The welded tub of an indoor transport vehicle has side walls and end walls that meet at four upright seams. This part joins the two walls from inside at each seam.

- Both walls are 4 mm steel with flush inner faces. The seam between them is 1.5 mm wide and must stay open to the outside.
- The walls stand on a base plate. Their tops are milled to 128 mm above it after welding, and the cutter must not touch this part.
- On the end wall's side, the flat full-height strip ends 21 mm from the seam's middle.
- At the two front seams, a 20 mm thick cross beam is cut to fit against this part, 80 to 112 mm above the base plate. Its thickness lies 5 to 25 mm from the seam's middle, on the end wall's side. It brings up to 3 kN upward.
- Indoor use, painted with the tub.
- 600 a year.

A flat strip welded behind the seam does the whole job and leaves the gap open in front. I cut it from 4 mm S355, the walls' own thickness, so the joint is no thinner than what it joins, and laser cutting needs no tool.

The width is 32 mm. Centred on the seam, it ends 16 mm out, 5 mm inside the end wall's flat strip, and laps each wall by about 15 mm. The fillet weld along its edge needs about 4 mm of wall beside the strap; a 40 mm strap would leave it only 1 mm. At 32 mm the strap still backs 11 mm of the cross beam's 20 mm. The beam covers part of that weld at the front seams, so the strap is welded before the beam goes in.

The height is 127 mm. That is nearly the full wall, yet 1 mm below the milled top, so the cutter passes over it.

The beam's 3 kN is small here: spread over the strip's 4 x 127 mm upright section it is 6 MPa in shear. No holes or bends are needed, and all four straps are the same piece.

CAD program (build123d, mm):

```python
"""Seam strap. Welded behind each upright seam of the walls, which stays open to the outside.

Drawn lying flat: y runs up from the base plate's top, x across the seam from its middle.
"""

from build123d import *

TUB_TOP = 166  # the walls' milled top, above the floor like BASE_Z
FACING = 1  # milled off the walls' tops after welding; the strap ends as far below the milled top
BASE_Z = 30
BASE_T = 8
BASE_TOP = BASE_Z + BASE_T
WALL_T = 4
WALL_H = TUB_TOP - BASE_TOP
STRAP_W = 32  # leaves 5 of the end wall's flat strip for the fillet weld

with BuildPart() as strap:
    with BuildSketch():
        Rectangle(STRAP_W, WALL_H - FACING, align=(Align.CENTER, Align.MIN))
    extrude(amount=WALL_T)

result = strap.part
```
